Design the main plate of a hand brake's bell crank. It joins the handle tube to the pivot and the brake cable. Datum: the pivot axis, x along the handle toward the grip, y up.

- Handle: a 22 mm tube, axis at y = 87.5, front end at x = 45, welded on top. The plate's inner face is 2.2 mm from the tube's middle plane. The tube's mouth must stay open.
- Pivot: M6 bolt, clamped tight.
- Pawl pin at (38, 59.5), with a 4.9 mm end in this plate.
- Cable: a 6 mm clevis pin, at 38, 54 or 70 mm from the pivot, on a line that runs forward and down at 53.5° to the handle.
- The lower stop, 40 mm from the pivot up the same line, will be placed to suit your edge.

The cable's moment about the pivot is 46 Nm, with up to 1.5 kN at the nearest pin. Used outdoors. Yearly need: 50,000.

All the cable's moment passes the pivot in this plate, so that section sets the width. In 4 mm S355, 25 mm wide and with a 6.2 mm bolt hole, 46 Nm gives about 112 MPa.

The plate is straight, along the line of the cable holes, so one strip shape serves both ends. Its top edge is cut at 53.5° to lie under the tube, and the front corner is clipped where the tube begins. The plate stays below the tube's bore, so the mouth is open.

The cable holes are 7 mm, an easy fit for a 6 mm pin. They leave 9 mm between holes and 9.5 mm at the tail's end. The nearest one bears 1.5 kN / (6 × 4) = 63 MPa.

A progressive die pierces all five holes in one stroke, which keeps their spacing true. Every hole is wider than the plate is thick, so the punches last. The tail is rounded, and zinc goes on after welding.

The model, in CadQuery:

```python
"""Arm, about the pivot, with x up the line of the cable holes, at 53.5° to the handle, and the inner face at z = 0."""

import cadquery as cq
from math import atan2, cos, degrees, hypot, radians, sin, sqrt

PLATE = 4  # this plate, its shorter partner under the tube's other side, and the toothed sector that runs between them
SIDE_PLAY = 0.2  # on each side of the sector
ARM_ANGLE = 53.5
ARM_WIDTH, ARM_TAIL, ARM_END_R, ARM_CLIP = 25, 83, 20, 6
CABLE_HOLES, CABLE_HOLE_D = (38, 54, 70), 7  # for a 6 mm clevis pin, ISO 2341
TUBE_D = 22
TUBE_START = 45
TUBE_HEIGHT = 87.5
BOLT_HOLE = 6.2
PAWL_X = 38
PAWL_Y = 59.5
RIVET_HOLE = 5
GAP = PLATE + 2 * SIDE_PLAY  # between the two plates
FORK_TOP = TUBE_HEIGHT - sqrt(TUBE_D**2 - GAP**2) / 2  # the tube lies on the inner edges of both plates


def polar(radius, angle):
    return radius * cos(radians(angle)), radius * sin(radians(angle))


def turned(point, angle):
    return polar(hypot(*point), degrees(atan2(point[1], point[0])) + angle)


def fork_plate(tail, pin_hole):
    """Along x, with its top edge slanted to lie under the tube, and clipped at the tube's mouth."""
    half, slant = ARM_WIDTH / 2, radians(ARM_ANGLE)
    mouth, far_corner = turned((TUBE_START, FORK_TOP), -ARM_ANGLE), (FORK_TOP + half * cos(slant)) / sin(slant)
    return (
        cq.Workplane("XY")
        .polyline([(-tail, half), (-tail, -half), (far_corner, -half), mouth, (mouth[0] - ARM_CLIP, half)])
        .close()
        .extrude(PLATE)
        .edges(cq.selectors.NearestToPointSelector((mouth[0] - ARM_CLIP, half, PLATE / 2)))
        .fillet(5)
        .edges("|Z")
        .filter(lambda e: e.Center().x > mouth[0] - 1)
        .fillet(1)
        .faces(">Z")
        .workplane(origin=(0, 0, 0))
        .hole(BOLT_HOLE)
        .faces(">Z")
        .workplane(origin=(0, 0, 0))
        .pushPoints([turned((PAWL_X, PAWL_Y), -ARM_ANGLE)])
        .hole(pin_hole)
    )


tail_end = cq.Workplane("XY").center(ARM_TAIL, 0).slot2D(4 * ARM_TAIL, 2 * ARM_END_R).extrude(PLATE)

arm = (
    fork_plate(ARM_TAIL + ARM_WIDTH, RIVET_HOLE)
    .intersect(tail_end)
    .edges("|Z")
    .filter(lambda e: e.Center().x < -ARM_TAIL / 2)
    .fillet(4)
    .faces(">Z")
    .workplane(origin=(0, 0, 0))
    .pushPoints([(-along, 0) for along in CABLE_HOLES])
    .hole(CABLE_HOLE_D)
)

result = arm
```
